A robot's knee is driven from the hip by a parallelogram. You have the rod that links the hip crank to the shank's lever.

Both levers are 36 mm long, and crank axis and knee axis are 200 mm apart, so the pins are 200 mm apart too. Each pin is 10 mm and runs in a bush 10 × 12 × 10 mm that presses into the rod. The levers are forks with 10.6 mm slots.

The angle between lever and rod goes from 33.5° (folded) to 146.5° (stretched). Folded, the rod passes a round core of 18.5 mm radius about the knee axis. Stretched, it passes one of 12.5 mm radius about the crank axis. On its other side, the thigh's wall stands 47.5 mm from the line through both axes.

Peak knee torque is 120 N·m, either way and at any angle. The thigh is dry inside. Make it for 200 pieces a year.

At both ends of travel the lever's arm is only 36 × sin 33.5° = 19.9 mm, so the rod carries 120 / 0.0199 = 6.0 kN, in pull or push.

The pin line then passes 19.9 mm from the knee axis, and the core there takes 18.5 mm. A straight, centred bar would hit it. I keep the bar's inner edge on the pin line near the shank, which leaves 1.4 mm, and put all 10.5 mm of its height on the far side. Toward the crank, where the core is smaller, the bar grows by up to 7 mm on the inner side.

The offset costs bending: 57 MPa direct plus 173 MPa makes 230 MPa. 6061 yields at about 275 MPa, so I use 7075. The rod is 10 mm thick, which leaves 0.3 mm on each side in the forks. The 21 mm eyes reach 46.5 mm, 1 mm short of the wall. A flat profile with two bores is a short milling job.

CAD program (build123d, mm):

```python
"""Knee rod."""

from build123d import *

LINK = 200  # from pin to pin, as from crank axis to knee axis
ROD_T = 10
EYE_R = 10.5
ROD_BORE = 12


def outline(points):
    """A closed outline through (x, y) or (x, y, corner radius)."""
    corners = [p[:2] for p in points]
    turn = sum(a[0] * b[1] - b[0] * a[1] for a, b in zip(corners, corners[1:] + corners[:1]))
    with BuildSketch(mode=Mode.PRIVATE) as sketch:
        Polygon(*(corners if turn > 0 else corners[::-1]), align=None)
        for x, y, radius in (p for p in points if len(p) > 2):
            fillet(sketch.vertices().sort_by_distance((x, y, 0))[0], radius)
    return sketch.sketch


def discs(d, *centres):
    with BuildSketch(mode=Mode.PRIVATE) as sketch:
        with Locations(*(centres or [(0, 0)])):
            Circle(d / 2)
    return sketch.sketch


def prism(sketch, start, end, along="z"):
    """A sketch in (x, y), (y, z) or (x, z), extruded between two levels of the third axis."""
    plane = {"z": Plane.XY.offset(start), "x": Plane.YZ.offset(start), "y": Plane.XZ.offset(-end)}[along]
    with BuildPart(mode=Mode.PRIVATE) as part:
        extrude(plane * sketch, end - start, dir=plane.z_dir)
    return part.part


def cut(*solids):
    add(list(solids), mode=Mode.SUBTRACT)


def holes(d, centres, start, end, along="z"):
    cut(prism(discs(d, *centres), min(start, end), max(start, end), along))


with BuildPart() as rod:
    with BuildSketch() as shape:
        add(outline([(0, -7), (LINK - 50, 0, 200), (LINK, 0), (LINK, EYE_R), (0, EYE_R)]))  # set off to pass the knee's boss when folded
        add(discs(2 * EYE_R, (0, 0), (LINK, 0)))
        fillet([shape.vertices().sort_by_distance(p)[0] for p in ((8, -6.6, 0), (LINK - EYE_R, 0, 0))], 5.5)
    extrude(amount=ROD_T / 2, both=True)
    holes(ROD_BORE, [(0, 0), (LINK, 0)], -ROD_T, ROD_T)

result = rod.part
```
